A panning camera hangs between two fork arms. On one side its pivot must also let the camera's lead through. Distances run outward along the pan axis from the head's axis.

**Arm:** inner face at 29 mm; bore 18 mm up to about 32, then 20; a 35.2 mm counterbore with its floor at 43.5 and the outside at 48. An 8 mm cable way meets the bore from behind at 36.7 mm.

**Camera:** bearing 6701 (12 × 18 × 4) from 21 to 25 mm, with 0.1 mm of end play on this side. An O-ring in the camera swings on an 18 mm track at 26.7 mm. An angle sensor with a 12 mm D bore, flat 5.4 mm from the centre, sits from 16.5 to 20 mm.

The lead is 2.5 mm thick and has plugs that need an 8 mm hole. The pivot carries 4 N of weight, and 0.8 bar of gas pushes it outward. Grit and water outside. 150 a year.

The stub is pivot, seal track and cable duct in one. I turn it from 304, since the swinging O-ring runs on it in gritty water.

From inside out it has an 11.99 mm journal with the sensor's flat, a shoulder at 25.1 mm for the end play, an 18 mm track, a 20 mm seat and a 35 mm flange with four M2.5 screws.

An 8 mm bore runs right through, and a side hole meets the cable way. The plugs can thus be drawn round the corner with the end open; an M10 × 1 plug then closes it. At the sensor's flat the wall is 5.4 − 4 = 1.4 mm.

One O-ring lies on each side of the side hole, at 30.7 and 42 mm. The inner one seals on 18 mm, so on its way in it passes the cable way's edge in the 20 mm bore without being cut. Gas pushes with 0.08 × 314 = 25 N, little for four screws.

The part in CadQuery (millimetres):

```python
"""Wire stub."""

import cadquery as cq

CLEAR = {1.6: 1.8, 2: 2.4, 2.5: 2.9, 3: 3.4, 4: 4.5, 5: 5.5, 6: 6.6}
SINK = 2.24  # countersink over screw diameter, ISO 10642
LEAD_IN = 0.4
SLIDE = 0.04  # play of a spigot, taken off the shaft
TIGHT = 0.01  # one ring of each bearing is tight by so much, and the other free by as much, so that nothing is pressed through the balls
END_PLAY = 0.2  # of a shaft between its bearings' shoulders
RING_GROOVE_W = 2
RING_GROOVE_DEEP = 1.15
B6701_BORE, B6701_WIDTH = 12, 4
ARM_WAY_AT = 36.7
STUB_D, STUB_SEAT, STUB_FLANGE_D, STUB_FLANGE_T, STUB_CIRCLE = 18, 43.5, 35, 3, 28
STUB_WIDE_D, STUB_WIDE_AT, STUB_PLUG = 20, 32, (10, 5)  # the wire stub's inner O-ring passes the arm's way in the wider bore
STUB_RINGS = (30.7, 42)
STUB_WAY_D = 8
PAN_BEARING_AT = 21
CAMERA_ROOM = (40, 56, 7.5)
PAN_POT_T = 3.5
PAN_POT_FLAT = 5.4


def revolved(points):
    """The solid of revolution about Z: corners (diameter, z)."""
    return cq.Workplane("XZ").polyline([(d / 2, z) for d, z in points]).close().revolve(360, (0, 0, 0), (0, 1, 0))


def ring_groove(sealed_d, z):
    """For an O-ring that seals on sealed_d."""
    return (
        cq.Workplane("XY", origin=(0, 0, z - RING_GROOVE_W / 2))
        .circle((sealed_d + 1) / 2)
        .circle(sealed_d / 2 - RING_GROOVE_DEEP)
        .extrude(RING_GROOVE_W)
    )


end, top, wide = CAMERA_ROOM[0] / 2 - PAN_POT_T, STUB_SEAT + STUB_FLANGE_T, STUB_WIDE_D - SLIDE
body, shoulder = STUB_D - SLIDE, PAN_BEARING_AT + B6701_WIDTH + END_PLAY / 2
journal = B6701_BORE - TIGHT  # g6

# Z runs outward along the pan axis, from the head's axis; the journal begins at end.
# The camera's O-ring runs on the body, behind its lead-in.
stub = revolved([
    (0, end),
    (journal - 2 * LEAD_IN, end),
    (journal, end + LEAD_IN),
    (journal, shoulder),
    (13.8, shoulder),
    (13.8, shoulder + 0.2),
    (body - 2 * 0.6, shoulder + 0.2),
    (body, shoulder + 0.2 + 0.6),
    (body, STUB_WIDE_AT + 0.2),
    (wide, STUB_WIDE_AT + 1.2),
    (wide, STUB_SEAT),
    (STUB_FLANGE_D, STUB_SEAT),
    (STUB_FLANGE_D, top - 0.3),
    (STUB_FLANGE_D - 2 * 0.3, top),
    (0, top),
])
stub = stub.cut(ring_groove(STUB_D, STUB_RINGS[0])).cut(ring_groove(STUB_WIDE_D, STUB_RINGS[1]))

# flange screws
stub = (
    stub.copyWorkplane(cq.Workplane("XY", origin=(0, 0, top)))
    .polarArray(STUB_CIRCLE / 2, 45, 360, 4)
    .cskHole(CLEAR[2.5], SINK * 2.5, 90)
)

# plug thread and the wires' way
plug_d, plug_deep = STUB_PLUG
tap_d = plug_d - 1
stub = stub.cut(revolved([
    (0, top),
    (plug_d, top),
    (plug_d, top - plug_deep - 0.5),
    (tap_d, top - plug_deep - 0.5),
    (tap_d, top - plug_deep - 2.5),
    (STUB_WAY_D, top - plug_deep - 2.7),
    (STUB_WAY_D, end),
    (0, end),
]))
arm_way = (
    cq.Workplane(cq.Plane(origin=(-wide / 2, 0, ARM_WAY_AT), xDir=(0, 0, -1), normal=(1, 0, 0)))
    .circle(STUB_WAY_D / 2)
    .extrude(wide / 2)
)
stub = stub.cut(arm_way)

# turns the angle sensor
flat = (
    cq.Workplane("XY")
    .box(STUB_D, STUB_D, 2 * PAN_POT_T, centered=(False, True, False))
    .translate((PAN_POT_FLAT, 0, end - PAN_POT_T + 0.3))
)
result = stub.cut(flat)
```
